A covered spool of welding wire, 17 kg when full, hangs on the left side of a robot's turret, and this bracket holds it. The datum is the centre of four M8 threads in a flat vertical face, at ±36 mm along and ±11 mm up. The face ends 22 mm above the datum; higher up, at least 10 mm behind its plane are free. The spool's hub lies 50 mm to the rear and 192 mm above; its case has three M6 threads on a 32 mm circle, one at the top. The case is 330 mm across and 126 mm deep, with its flat back parallel to the turret's face, and must stay within 10 mm of that face. When the turret stops hard, the load doubles. We also want an eye for a cable of up to 20 mm, ahead of the bolts and clear of the case. 300 a year, in a welding shop.

Both faces are flat and parallel, so one plate between them does the work. I cut it by laser from 6 mm S235; the only bend is for the cable tab.

The spool's weight acts about 66 mm outside the plate: 167 N x 0.066 m = 11 N m. The weakest section runs through the two lower case screws, with about 84 mm of metal left. That gives 11,000/(84 x 6²/6) = 22 MPa, or 44 MPa in a hard stop, well below the steel's 235. The plate tapers from the bolts up to the hub, and its outer corners are rounded. The two at the free end of the tab have a radius of 8 mm: they stand 72 mm out from the turret's face, where square ones could catch a sleeve or scratch a hand.

The case is screwed to the plate from behind first, and the M8 screws then go in from outside. Their heads end about 10 mm below the case, so a key reaches them. The tab is bent outward at the lower edge, 54 mm wide, with a 24 mm eye.

The model, in CadQuery:

```python
"""Spool bracket. In the finished part x runs forward, y down and z outward from the turret's face; the datum, the centre of the four M8 holes, is at (-80, -202, 0)."""

import math
import cadquery as cq

CLEARANCE = {2.5: 2.9, 3: 3.4, 4: 4.5, 5: 5.5, 6: 6.6, 8: 9, 10: 11, 12: 13.5, 16: 18}
SPOOL_X = -130
SPOOL_Z = 394
BRACKET_THICK = 6


def flange(thick, radius, edge, start, end, reach):
    """A flange bent up 90 degrees from the web's edge at y = edge, from start to end along x."""
    outer = radius + thick
    s = math.sin(math.radians(45))
    return (
        cq.Workplane("YZ", origin=(start, edge, 0))
        .threePointArc((outer * s, outer * (1 - s)), (outer, outer))
        .lineTo(outer, reach)
        .lineTo(radius, reach)
        .lineTo(radius, outer)
        .threePointArc((radius * s, outer - radius * s), (0, thick))
        .close()
        .extrude(end - start)
    )


BRACKET_TAB, BRACKET_EDGE, BRACKET_EYE = (-12, 42, 72), 212, 46  # the cable tab: from, to and reach
# the web's corners: x, y and radius
BRACKET_WEB = [
    (-140, -179, 8),
    (-26, -179, 8),
    (-26, -BRACKET_EDGE, 4),
    (BRACKET_TAB[1], -BRACKET_EDGE, 0),
    (BRACKET_TAB[1], -240, 10),
    (SPOOL_X + 25, -SPOOL_Z - 40, 25),
    (SPOOL_X - 36, -SPOOL_Z - 40, 25),
    (SPOOL_X - 36, -240, 40),
]

bracket = cq.Workplane("XY").polyline([(x, y) for x, y, r in BRACKET_WEB]).close().extrude(BRACKET_THICK)
for x, y, r in BRACKET_WEB:
    if r:
        corner = cq.selectors.NearestToPointSelector((x, y, BRACKET_THICK / 2))
        bracket = bracket.edges("|Z").edges(corner).fillet(r)

bracket_holes = (
    cq.Workplane("XY", origin=(-80, -202, 0))
    .rarray(72, 22, 2, 2)
    .circle(CLEARANCE[8] / 2)
    .extrude(BRACKET_THICK)
)
spool_holes = (
    cq.Workplane("XY", origin=(SPOOL_X, -SPOOL_Z, 0))
    .polarArray(16, -90, 360, 3)
    .circle(CLEARANCE[6] / 2)
    .extrude(BRACKET_THICK)
)
bracket = bracket.cut(bracket_holes).cut(spool_holes)

bracket = bracket.union(flange(BRACKET_THICK, BRACKET_THICK, -BRACKET_EDGE, *BRACKET_TAB))
bracket = bracket.edges("|Y").edges(">Z").fillet(8)  # the corners at the tab's free end

eye = (
    cq.Workplane("XZ", origin=(sum(BRACKET_TAB[:2]) / 2, -BRACKET_EDGE, BRACKET_EYE))
    .circle(24 / 2)
    .extrude(-20)
)
result = bracket.cut(eye)
```
